This is the right wall of a racing quadcopter's camera pod. Positions are (x, z) in mm from the camera's pivot, x to the rear, z up.

- Camera: M2 pivot screw. The lens is 14 mm across, its front 22 mm from the pivot, and it swings from 2 degrees down to 48 degrees up. Guard it.
- Cross posts, 5 mm across, M3 screws: (-5, 20), (-15.5, -9.3), (22.9, 3.6).
- Floor, 2 mm thick: top at z = -15.5, with an 11 mm tab at x = 0 that reaches 2 mm out. Its edge is cut back to the wall's inner face for x = ±12.4.
- Roof, 2 mm thick, falling 29 degrees to the rear: 3.6 mm tabs, 2 mm long, centred at (0.2, 20.3) and (23.1, 7.6).
- Aerial tube, 2.4 mm: (16.4, 2.9).

A 50 g shock puts 17 N on the wall. It goes on last, over all the tabs at once. 2,000 a year.

With only 17 N to carry, 2 mm phenolic laminate is enough. It doesn't conduct beside the aerial, and it routes from sheet.

The front is an arc of 23.3 mm radius, centred 1 mm above the pivot, so the edge follows the lens front through its swing. The top edge runs parallel to the roof, 1.4 mm above it.

The wall stands on the floor. Between the floor's cut-backs a skirt 24.6 mm wide reaches down 4.7 mm with 0.1 mm of play at each end, which sets the wall fore and aft. The skirt leaves 2.6 mm of laminate under the floor tab's slot.

All three tab slots are 2.15 mm wide. They are 1.6 mm longer than their tabs, because the cutter leaves round ends and the tabs are square. A 0.3 mm chamfer on the inner face leads the tabs in together. A further long slot runs just below the roof line.

The part in FreeCAD (millimetres):

```python
"""Right side plate, drawn flat: x runs to the rear, y is the brief's z, and z runs from the outer face (0) to the inner face (2)."""

import math
import FreeCAD as App
import Part
from FreeCAD import Vector

BASE_T, PLATE_T = 4, 2
M2_CLEAR, M3_CLEAR = 2.2, 3.2
STRAP_T = 0.6
CUSHION_T = 3
BASE_Z = CUSHION_T + STRAP_T  # the craft's base plate above the ground, on its battery pad and strap
DECK_Z = BASE_Z + BASE_T
POST_L = 20
POST_Z = DECK_Z + PLATE_T
FLOOR_Z = POST_Z + POST_L
FLOOR_TOP = FLOOR_Z + PLATE_T
PIVOT_Z = FLOOR_TOP + 15.5
NOSE_R, NOSE_RISE, BROW_R, TAIL_R = 23.3, 1, 12, 4
TOP_POST, LOW_POST = (-5, 20), (-15.5, -9.3)
SKIRT_W, SKIRT_DROP = 24.6, 4.7
SKIRT_R = 1
SLOT_W, TAB_PLAY, RELIEF_R = 2.15, 0.8, 1.1  # round slot ends and reliefs leave room for square tabs
SLOT_LEAD = 0.3  # a lead-in for the tabs, on the side plates' inner faces
FLOOR_TAB = 11
ROOF_SLOPE = 29
ROOF_FROM, ROOF_L, ROOF_ABOVE, ROOF_TAB = 2.6, 29.8, 1.8, 3.6
ROOF_MID = ROOF_FROM + ROOF_L / 2
ROOF_WINDOW = (17.5, 9)
ROOF_SLOT_W = 2.1
POD_EDGE, POD_TAIL = 5.2, 36
REAR_POST_ON_ROOF = (32.4, -0.8)
SIDE_SLOT_ABOVE = 0.6
TIE_HOLE_D, TIE_HOLES = 2.5, (-8.8, -16.8)
WHIP_ON_ROOF = (27, -4.6)


def turned(x, y, angle):
    a = math.radians(angle)
    return x * math.cos(a) - y * math.sin(a), x * math.sin(a) + y * math.cos(a)


def on_roof(along, above):
    x, z = turned(along, above, -ROOF_SLOPE)
    return TOP_POST[0] + x, TOP_POST[1] + z


def outline(start, steps):
    """A face from start through steps: (end,) for a line, (middle, end) for an arc."""
    edges = []
    here = Vector(*start, 0)
    for step in steps:
        points = [here] + [Vector(*p, 0) for p in step]
        curve = Part.Arc(*points) if len(points) == 3 else Part.LineSegment(*points)
        edges.append(curve.toShape())
        here = points[-1]
    return Part.Face(Part.Wire(edges))


def slot(middle, length, width, angle):
    """A cutter for a round-ended slot, length overall."""
    r = width / 2
    x = length / 2 - r
    face = outline((-x, -r), [((x, -r),), ((x + r, 0), (x, r)), ((-x, r),), ((-x - r, 0), (-x, -r))])
    cutter = face.extrude(Vector(0, 0, PLATE_T + 2))
    cutter.Placement = App.Placement(Vector(*middle, -1), App.Rotation(Vector(0, 0, 1), angle))
    return cutter


def hole(middle, diameter):
    return Part.makeCylinder(diameter / 2, PLATE_T + 2, Vector(*middle, -1))


REAR_POST = on_roof(*REAR_POST_ON_ROOF)
CROSS_POSTS = [TOP_POST, LOW_POST, REAR_POST]
TAB_SLOTS = [((0, FLOOR_TOP - PIVOT_Z - PLATE_T / 2), FLOOR_TAB + 2 * TAB_PLAY, 0),
             *[(on_roof(ROOF_MID + end * (ROOF_L - ROOF_TAB) / 2, ROOF_ABOVE + PLATE_T / 2), ROOF_TAB + 2 * TAB_PLAY, -ROOF_SLOPE) for end in (1, -1)]]

sill = FLOOR_TOP - PIVOT_Z
bottom = sill - SKIRT_DROP
skirt = SKIRT_W / 2
round_mid = SKIRT_R * (1 - math.sqrt(0.5))

# the brow's arc touches the roof edge and the nose circle from inside
nose_along, nose_above = turned(-TOP_POST[0], NOSE_RISE - TOP_POST[1], ROOF_SLOPE)
brow_above = POD_EDGE - BROW_R
brow_along = nose_along - math.sqrt((NOSE_R - BROW_R) ** 2 - (brow_above - nose_above) ** 2)
brow_x, brow_y = on_roof(brow_along, brow_above)
scale = NOSE_R / (NOSE_R - BROW_R)
brow_end = (brow_x * scale, NOSE_RISE + (brow_y - NOSE_RISE) * scale)

# where the nose and the tail meet the sill
nose_foot = (-math.sqrt(NOSE_R ** 2 - (sill - NOSE_RISE) ** 2), sill)
slope = math.radians(ROOF_SLOPE)
tail_foot = on_roof(POD_TAIL, (sill - TOP_POST[1] + POD_TAIL * math.sin(slope)) / math.cos(slope))
tail_mid = TAIL_R * (1 - math.sqrt(0.5))

profile = outline(tail_foot, [
    (on_roof(POD_TAIL, POD_EDGE - TAIL_R),),
    (on_roof(POD_TAIL - tail_mid, POD_EDGE - tail_mid), on_roof(POD_TAIL - TAIL_R, POD_EDGE)),
    (on_roof(brow_along, POD_EDGE),),
    ((brow_x, brow_y + BROW_R), brow_end),
    ((-NOSE_R, NOSE_RISE), nose_foot),
    ((-skirt - 2 * RELIEF_R, sill),),
    ((-skirt - RELIEF_R, sill + RELIEF_R), (-skirt, sill)),
    ((-skirt, bottom + SKIRT_R),),
    ((-skirt + round_mid, bottom + round_mid), (-skirt + SKIRT_R, bottom)),
    ((skirt - SKIRT_R, bottom),),
    ((skirt - round_mid, bottom + round_mid), (skirt, bottom + SKIRT_R)),
    ((skirt, sill),),
    ((skirt + RELIEF_R, sill + RELIEF_R), (skirt + 2 * RELIEF_R, sill)),
    (tail_foot,),
])
plate = profile.extrude(Vector(0, 0, PLATE_T))

cutters = [slot(middle, length, SLOT_W, angle) for middle, length, angle in TAB_SLOTS]
cutters.append(slot(on_roof(ROOF_MID, SIDE_SLOT_ABOVE), ROOF_WINDOW[0], ROOF_SLOT_W, -ROOF_SLOPE))
cutters += [hole(post, M3_CLEAR) for post in CROSS_POSTS]
cutters += [hole(on_roof(REAR_POST_ON_ROOF[0], above), TIE_HOLE_D) for above in TIE_HOLES]
cutters.append(hole((0, 0), M2_CLEAR))
cutters.append(hole(on_roof(*WHIP_ON_ROOF), TIE_HOLE_D))  # this wall takes the aerial tube; the left one has a socket instead
plate = plate.cut(cutters).Solids[0]

inner = max(plate.Faces, key=lambda f: f.CenterOfMass.z)
mouths = [min(inner.Wires, key=lambda w: (w.BoundBox.Center - Vector(*middle, PLATE_T)).Length) for middle, _, _ in TAB_SLOTS]
result = plate.makeChamfer(SLOT_LEAD, [edge for mouth in mouths for edge in mouth.Edges])
Part.show(result)
```
